- Intermediate double gear in a servo, turning on a fixed Ø1.2 mm pin.
- Datum: underside of its wheel, on the axis.
- In its way from below: a fixed hood, Ø5.4 up to z 1.2 mm, then a Ø3.1 post up to z 4.0, which carries the gear.
- Driver: 8 teeth, module 0.35, shift +0.45, centres 7.3 mm, up to z 2.05. Reduction 4.25:1.
- Driven: steel wheel, 29 teeth, module 0.4, shift −0.8, centres 7.3 mm, z 5.6 to 8.4. Reduction 3.6:1.
- That wheel's own pinion, Ø5.9 mm, turns beside it between z 2.6 and 5.6.
- A fixed socket limits lift at z 8.65; float 0.25 mm.
- 830 rpm; 0.035 N m at stall, reversing. Greased, −5 to 50 °C. 100,000 needed a year.

The hood fills the place where a hub would normally sit, so the hub becomes a cup turned upside down. Its hollow is 6.1 mm wide and 4 mm deep, which clears the hood by 0.3 mm and rests on the post. Outside, the cup is about 7.7 mm across and passes the neighbouring pinion with nearly 0.5 mm. It also lifts the upper teeth to the height of the steel wheel.

Those 8 upper teeth decide the material. They carry 35 / 1.6 = 22 N on a 2.8 mm face, about 60 MPa. Acetal would be near its limit. Glass-filled nylon, even damp, bears about 110 MPa. A shift of +0.53 thickens the roots.

The lower wheel has 34 teeth on a 2 mm face. Both sets are moulded in one half of the tool to keep them concentric. The 1.23 mm bore is open at the cup's floor, with a lead-in for the pin.

The part in CadQuery (millimetres):

```python
"""Second gear."""

import math
import cadquery as cq

ROOT_R = 0.3
MESH_2 = 0.35, (8, 0.45, 1.1, -0.24), (34, -0.7, 1.05, 0.3)
MESH_3 = 0.4, (8, 0.53, 1.02, -0.16), (29, -0.8, 0.97, 0.26)
PRESSURE_ANGLE = 20
WHEEL_GAP = 0.6
GEAR_BORE = 1.23
PIN_LEAD_IN = 0.2
GEAR_1_Z, GEAR_1_FACE = 16.6, 1
GEAR_2_Z, GEAR_2_FACE = GEAR_1_Z + GEAR_1_FACE + WHEEL_GAP, 2
CUP_D, CUP_BORE, CUP_DEPTH, CUP_H = 7.7, 6.1, 4, 5.1
OUTPUT_Z = GEAR_2_Z + GEAR_2_FACE + WHEEL_GAP
OUTPUT_FACE = 2.4
GEAR_3_Z = OUTPUT_Z
GEAR_3_FACE = 2.8
GEAR_3_H = OUTPUT_FACE + WHEEL_GAP + GEAR_3_FACE
GEAR_2_H = GEAR_3_Z + GEAR_3_H - GEAR_2_Z


def polar(radius, angle):
    return radius * math.cos(math.radians(angle)), radius * math.sin(math.radians(angle))


def rims(body, *heights):
    """The full circles of a piece at those heights."""
    return body.edges("%CIRCLE").filter(
        lambda e: e.IsClosed() and any(abs(e.Center().z - z) < 0.01 for z in heights)
    )


def spur(module, gear):
    """Involute teeth with round roots, the first one on +x."""
    count, shift, addendum, thinning = gear
    alpha = math.radians(PRESSURE_ANGLE)
    pitch = module * count / 2
    base, tip, root = pitch * math.cos(alpha), pitch + module * (shift + addendum), pitch + module * (shift - 1.25)
    start = max(base, root + module / 4)
    low, high = (math.sqrt(r ** 2 - base ** 2) for r in (start, tip))
    flank = [math.hypot(base, low + (high - low) * k / 4) for k in range(5)]

    def half(radius):
        roll = math.acos(min(base / radius, 1))
        return math.degrees((math.pi / 2 + 2 * shift * math.tan(alpha) - thinning) / count + math.tan(alpha) - alpha - math.tan(roll) + roll)

    step = 360 / count
    teeth = cq.Workplane("XY").moveTo(*polar(start, -half(start)))
    for at in (k * step for k in range(count)):
        rising = [polar(r, at - half(r)) for r in flank]
        falling = [polar(r, at + half(r)) for r in reversed(flank)]
        teeth = (
            teeth
            .threePointArc(rising[1], rising[2])
            .threePointArc(rising[3], rising[4])
            .threePointArc(polar(tip, at), falling[0])
            .threePointArc(falling[1], falling[2])
            .threePointArc(falling[3], falling[4])
            .threePointArc(polar(root, at + step / 2), polar(start, at + step - half(start)))
        )
    return teeth.close()


cup = cq.Workplane(obj=cq.Solid.makeCone(CUP_D / 2 + 0.05, CUP_D / 2, CUP_H)).faces(">Z").edges().fillet(0.6)
bore = cq.Workplane(obj=cq.Solid.makeCone(CUP_BORE / 2, CUP_BORE / 2 - 0.05, CUP_DEPTH))

gear = (
    spur(MESH_2[0], MESH_2[2]).extrude(GEAR_2_FACE)
    .union(cup)
    .union(spur(MESH_3[0], MESH_3[1]).extrude(GEAR_2_H))
    .cut(bore)
)
gear = rims(gear, GEAR_2_FACE, CUP_DEPTH).fillet(ROOT_R)
gear = (
    gear.copyWorkplane(cq.Workplane("YX", origin=(0, 0, CUP_DEPTH)))
    .pushPoints([(0, 0)])
    .cskHole(GEAR_BORE, GEAR_BORE + 2 * PIN_LEAD_IN, 60, GEAR_2_H)
)

result = gear
```
